This is the upper skin of a drone's right wing panel. It takes the air load and keeps the panel from twisting.

Datum: the panel's root face, outboard positive. The skin ends at 913, against a tip rib. Chord is 464 mm at the root and 290 mm at the tip, leading edge swept 27°, trailing edge 17.7°, with straight lines between. It meets the lower skin edge to edge on the chord plane. It lies on ribs at 0, 125, 368, 568, 738 and 910, and on a carbon-capped spar that hardly grows with heat. Behind the spar it is also glued to three foam webs at 37, 52 and 64% of the chord, which run from 115 to 908, from 115 to 381 and from 8 to 751, and to a plywood web 14 mm ahead of the elevon's hinge. A thin strip inside the nose laps the seam, 10 mm on each skin.

An elevon 860 mm long hinges 66 mm ahead of the trailing edge, its middle at 453. Its nose has a radius of 8.9 mm, and its ends move by up to 2 mm in the sun.

From that middle, a servo box lies 8 mm inboard to 44 mm outboard and 78 to 142 mm ahead of the hinge. Its rod runs back above the skin to a 2 mm horn swinging ±25°. Four 2.2 mm cover screws surround the box.

The skin gets 40 K warmer than when it was fitted. We have no lay-up. 150 a year.

Heat rules out the easy answer. A formed ASA skin would grow 913 × 0.00009 × 40 = 3.3 mm against a spar that doesn't, and buckle between the ribs. Birch plywood grows about 0.2 mm.

At 0.8 mm it can be steamed and bent round the leading edge, where the radius, square to the edge, falls from about 16 mm at the root to 10 mm at the tip. It bends only one way, which the panel's straight lines allow.

The laser cuts all openings in the flat sheet. The elevon's is 865 mm long, which leaves 2.5 mm at each end. Its front edge stops 4 mm ahead of the hinge, so the skin laps over the elevon's round nose and keeps the gap small.

The servo's opening is 52 × 64 mm, with a 10 mm slot behind it for the rod and a 4 mm slot for the horn. Sealer and paint keep the rain out of the wood.

The model, in FreeCAD:

```python
"""Right upper skin.
x runs from the aircraft's centre line toward the left wing, so this panel's root face lies at x = -482 and its tip further to -x.
y points backward, and z up from the chord plane."""

import math

import FreeCAD as App
import Part
from FreeCAD import Vector

APEX, ROOT_TE = 207, 763                # leading and trailing edge on the centre line
LE_SWEEP, TE_SWEEP = 27, 17.7
JOINT, TIP = 482, 1403                  # half spans to the panel joint and to the fin
WEDGE, TE_HALF = 0.115, 1.0             # slope and edge of the section's straight rear part
CREST = 0.45                            # share of the chord that is curved
SKIN = 0.8
SEAM = 0.1
TIP_RIB = 8
ELEVON_X, ELEVON_LENGTH, ELEVON_CHORD, ELEVON_GAP = 935, 860, 66, 2.5       # 40 K of sun move the elevon's far end by 2
SHROUD = 4
HORN_T = 2
SERVO_BAY, ROD_SLOT, COVER_SCREWS = (-8, 44, -142, -78), (5, -34), [(x, y) for y in (-136, -84) for x in (-12.5, 48.5)]


def sin(angle):
    return math.sin(math.radians(angle))


def cos(angle):
    return math.cos(math.radians(angle))


def tan(angle):
    return math.tan(math.radians(angle))


def lead(x):
    return APEX + abs(x) * tan(LE_SWEEP)


def trail(x):
    return ROOT_TE + abs(x) * tan(TE_SWEEP)


def ahead_of_hinge(x, distance):
    return trail(x) - (ELEVON_CHORD + distance) / cos(TE_SWEEP)


def foil(x, u, inset):
    """A point (y, height) of the wing section's curved part, from the nose (u = 0) to its end (u = 1), inset from the outside."""
    chord = trail(x) - lead(x)

    def outside(u):
        share = CREST * (1 - cos(90 * u))
        return lead(x) + share * chord, (WEDGE * chord * (1 - share) + TE_HALF) * sin(90 * u)

    (y, h), (y0, h0), (y1, h1) = outside(u), outside(u - 1e-5), outside(u + 1e-5)
    step = math.hypot(y1 - y0, h1 - h0)
    inset *= math.hypot(1, tan(LE_SWEEP) * (h1 - h0) / step)
    return y + inset * (h1 - h0) / step, h - inset * (y1 - y0) / step


def foil_end(x, inset):
    return trail(x) - inset, TE_HALF + inset * (WEDGE - math.hypot(1, WEDGE))


def flank(y):
    """Half the thickness of the wing's rear part, y behind the elevon's hinge and square to it."""
    slope = WEDGE / cos(TE_SWEEP)
    return TE_HALF + slope * (ELEVON_CHORD - y)


def curve(points):
    spline = Part.BSplineCurve()
    spline.interpolate(Points=points, Parameters=[float(k) for k in range(len(points))])
    return spline.toShape()


def wing_section(x, inset):
    """Half a section: the curved part and the straight tail, both reaching a little past the parting."""
    points = [Vector(x, *foil(x, k / 20, inset)) for k in range(-1, 21)]
    (y, h), foot = foil_end(x, inset), -(2 + inset / 4)
    corners = [points[-1], Vector(x, y, h), Vector(x, y, foot), points[0]]
    return Part.Wire([curve(points), *Part.makePolygon(corners).Edges])


def wing(inset, start, end):
    """The upper half of the left wing between two stations."""
    return Part.makeLoft([wing_section(x, inset) for x in (start, end)], True, True)


def hinge_place():
    """The middle of an elevon's hinge: x along it, y backward."""
    return App.Placement(Vector(ELEVON_X, ahead_of_hinge(ELEVON_X, 0), 0), App.Rotation(Vector(0, 0, 1), TE_SWEEP))


FLANK_LEAN = math.degrees(math.atan(flank(0) - flank(1)))


def block(x0, x1, y0, y1, z0, z1):
    return Part.makeBox(x1 - x0, y1 - y0, z1 - z0, Vector(x0, y0, z0))


def window(half, y0, y1, radius):
    box = block(-half, half, y0, y1, -60, 60)
    return box.makeFillet(radius, [e for e in box.Edges if e.BoundBox.ZLength > 100])


SKIN_END = TIP - TIP_RIB - SEAM


def skin_trim():
    """What is cut out of a left panel's skin."""
    x0, x1, y0, y1 = SERVO_BAY
    trim = [
        window(ELEVON_LENGTH / 2 + ELEVON_GAP, -SHROUD, ELEVON_CHORD + 6, 1.6),
        # the linkage lies on top
        window((x1 - x0) / 2, y0, y1, 3).translated(Vector((x0 + x1) / 2, 0, 0)),
        window(ROD_SLOT[0], y1 - 10, ROD_SLOT[1], 3),
        window(HORN_T / 2 + 1, -SHROUD - 8, 4, 1.6),
    ]
    trim += [window(2, -2, 2, 1.9).translated(Vector(x, y * cos(FLANK_LEAN), 0)) for x, y in COVER_SCREWS]
    place = hinge_place().toMatrix()
    return [cutter.transformed(place) for cutter in trim]


def panel_skin():
    outside, inside = wing(0, JOINT - 5, TIP), wing(SKIN, JOINT - 15, TIP + 10)
    skin = outside.common(block(JOINT + SEAM, SKIN_END, 0, 1400, SEAM, 60))
    return skin.cut(inside).cut(skin_trim())


piece = panel_skin()

result = piece.mirror(Vector(0, 0, 0), Vector(1, 0, 0))
Part.show(result)
```
